- This axle carries the front wheel of a small rubber track that runs under water and in grit. The axle stands still; the wheel turns on it at about 60 rpm.
- Datum: the middle of the wheel, on its axis.
- Wheel: two polymer bushes of 8.04 mm bore, each 10 mm long, with outer faces 16.3 mm from the middle.
- Ends: each sits in a sliding block with a 6 mm bore. The block reaches from 16.6 to 25.1 mm from the middle and must be held on the axle without end play. Washers of 12 × 1 mm and M3 button screws are in stock.
- Load: the belt pulls the wheel back with up to 234 N, and the ground can push it up with 112 N, shared by both ends.
- 120 a year.

Wet bushes need a smooth journal that won't rust, so the axle is turned from stainless steel 316.

The journal is 7.97 mm across and 33.2 mm long. Its shoulders stand at 16.6 mm, where the blocks begin, which leaves the bushes 0.3 mm of side play at each end.

The ends are 5.97 mm across and stop at 24.8 mm, 0.3 mm short of the blocks' outer faces. A washer and an M3 screw therefore pull each block against its shoulder instead of bottoming on the axle. The threads are 8 mm deep.

The two loads combine to 259 N, or 130 N per end. Acting at the block's middle, 4.25 mm from the shoulder, that gives 550 N mm. The 6 mm section there, with the thread's core hole in it, sees about 27 MPa, far below yield. Pressure in the bushes is 130/(8 × 10) = 1.6 MPa.

The model, in CadQuery:

```python
"""Idler axle."""

import math
import cadquery as cq

BODY_W = 33
PLATE_T = 8.5
PLATE_OUT = BODY_W / 2 + PLATE_T
AXLE_D = 8
AXLE_END_D = 6
PITCH = {1.6: 0.35, 2: 0.4, 2.5: 0.45, 3: 0.5, 4: 0.7, 5: 0.8, 6: 1}
EDGE = 0.3


def tapped(z, size, depth):
    """Blind threads, over a core hole 2.5 pitches deeper."""
    core = (size - PITCH[size]) / 2
    bottom = z - depth - 2.5 * PITCH[size]
    return (
        cq.Workplane("XZ")
        .polyline([
            (0, z),
            (size / 2, z),
            (size / 2, z - depth),
            (core, z - depth),
            (core, bottom),
            (0, bottom - core * math.tan(math.radians(20))),
        ])
        .close()
        .revolve(360, (0, 0, 0), (0, 1, 0))
    )


shoulder, end = BODY_W / 2 + 0.1, PLATE_OUT - 0.2
ends = cq.Workplane("XY").cylinder(2 * end, (AXLE_END_D - 0.03) / 2).edges("%CIRCLE").chamfer(EDGE)
middle = cq.Workplane("XY").cylinder(2 * shoulder, (AXLE_D - 0.03) / 2).edges("%CIRCLE").chamfer(EDGE)
thread = tapped(end, 3, 8)
axle = middle.union(ends).cut(thread).cut(thread.mirror("XY"))

result = axle
```
